Fuel for five hours at 15 litres an hour has to fit under a generator set's engine. This part forms the tank's floor and the two sides that face the skid rails. Measure from the middle of the underside.

- Flat end plates, 2.66 thick, close it, with outer faces 710 apart. They carry the tank.
- A flat lid, also 2.66, has its top at 190. The fuel between 20 and 175 can be used.
- A baffle crosses the middle.
- The drain's boss, 30 across with an M16 thread, sits on the rear side, 24 up and 100 toward the intake end. With its plug it stands out 16.5.
- Skid rails stand 405 to each side, and the engine's sump passes at 202.

The tank holds diesel, gets road dirt from below and is jolted on a lorry. It must not leak. We make 400 a year.

I fold floor and sides as one U from 2.66 mm S235. That leaves no seam along the two edges of the floor beside the rails, and the ends, lid and baffle weld to it.

The length is 704.7, so that the end plates finish at 710. The sides are 187.3 high and carry the lid's top at 190. The width is 770, which leaves 20 to each rail: enough for the drain's 16.5. Inside, 0.705 x 0.765 m over the usable 0.155 m is about 83 litres, against the 75 needed.

Full, the fuel stands 172 deep and presses on the floor with 1.4 kPa. Between baffle and end, a strip 352 long sees 0.0014 x 352²/12 over 2.66²/6, about 12 MPa at rest.

The drain hole is 18 mm, so the wall doesn't narrow the M16 boss. At 24 up, the boss sits on flat wall just above the bend.

CAD program (FreeCAD, mm):

```python
"""Tank shell."""

import FreeCAD as App
import Part
from FreeCAD import Vector

TANK_T, TANK_R = 2.66, 3
TANK_L = 710
TANK_W = 770
TANK_H = 190
DRAIN_AT = (-100, 24)


def trough(width, bottom, top, length, r):
    """A block along X, centred in x and y, with its two bottom edges along X rounded."""
    block = Part.makeBox(length, width, top - bottom, Vector(-length / 2, -width / 2, bottom))
    edges = [e for e in block.Edges if abs(e.CenterOfMass.x) < 0.01 and abs(e.CenterOfMass.z - bottom) < 0.01]
    return block.makeFillet(r, edges)


TANK_INNER_L = TANK_L - 2 * TANK_T

# Bent sheet; TANK_R is the inside radius
outer = trough(TANK_W, 0, TANK_H - TANK_T, TANK_INNER_L, TANK_R + TANK_T)
inner = trough(TANK_W - 2 * TANK_T, TANK_T, TANK_H, TANK_INNER_L + 20, TANK_R)
shell = outer.cut(inner)

drain = Part.makeCylinder(18 / 2, TANK_W, Vector(DRAIN_AT[0], 0, DRAIN_AT[1]), Vector(0, 1, 0))

result = shell.cut(drain)
Part.show(result)
```
